Two gripper fingers swing between a pair of plates, and this is the one below, which holds the lower ends of their pivots against up to 15 N each. Take the midpoint between the pivots on its upper face as datum, x to the rear: the pivot bushes stand at (0, ±13) mm with 4.45 mm spigots 3 mm long, and a pinion's screw head, 4 mm across, dips 0.4 mm into the plate at (19.3, -5.2), where a screwdriver must reach it from below. An M3 screw through each bush, with a 7 mm washer and a lock nut under the plate, holds the plate up. Screw heads at (4.5, ±8.4) come up to 6 mm below the datum face, and a support post fills the space behind x = 26.8 near y = 8. We need 200 a year, for dry rooms.

Holding both ends of each pivot keeps the bush from tilting under the gear force. At 15 N a spigot presses with only 15 / (3 × 4.45) = 1.1 MPa, so acrylic is strong enough.

A 5 mm sheet holds the 3 mm spigots with 2 mm to spare and stays 1 mm above the screw heads. The laser cuts the outline. The two pivot holes are drilled and reamed to 4.5 mm, since a laser's tapered edge would let the bushes lean.

A 6 mm hole under the pinion clears the screw head by 1 mm all round and lets the driver through, so the pinion can be tightened with the gripper closed up.

The plate is 38 mm long and 52 mm wide. It ends at x = 24.5 mm, which leaves 2.3 mm to the support post.

The part in build123d (millimetres):

```python
"""Lower plate, with its underside at z = 0. The brief's datum lies at (-47.5, 0, 5) here; the axes point the same way."""

import math
from build123d import *

SIDES = (-1, 1)  # left, right


def polar(radius, degrees):
    return (radius * math.cos(math.radians(degrees)), radius * math.sin(math.radians(degrees)))


def both_sides(*points):
    return [(x, side * y) for x, y in points for side in SIDES]


ACRYLIC, PIVOT_X = 5, -47.5
MODULE = 2
FINGER_TEETH = 13
PINION_DISTANCE, PINION_BEARING = 20.8, 22  # from the left pivot; the contact ratio is 1.16, and 1.06 with all plays taken up
PIVOT_Y = MODULE * FINGER_TEETH / 2
SPIGOT_HOLE = 4.5
PLATE_EDGE = [(-58.5, 2.5), (-61, 6), (-61, 18), (-53, 26), (-44, 26), (-36, 21), (-23, 21)]
PLATE_CORNER_R = 1
DRIVER_HOLE = 6
PIVOTS = both_sides((PIVOT_X, PIVOT_Y))
SERVO_X, SERVO_Y = (a + b for a, b in zip(PIVOTS[0], polar(PINION_DISTANCE, PINION_BEARING)))


def plate_outline(half):
    with BuildSketch() as outline:
        Polygon(*[(x, -y) for x, y in half], *half[::-1], align=None)
        fillet(outline.vertices(), PLATE_CORNER_R)
    return outline.sketch


outline = plate_outline(PLATE_EDGE)
with BuildPart() as plate:
    extrude(outline, ACRYLIC)
    with Locations(*PIVOTS):
        Hole(SPIGOT_HOLE / 2)
    with Locations((SERVO_X, SERVO_Y)):  # room for the pinion's screw and its driver
        Hole(DRIVER_HOLE / 2)

result = plate.part
```
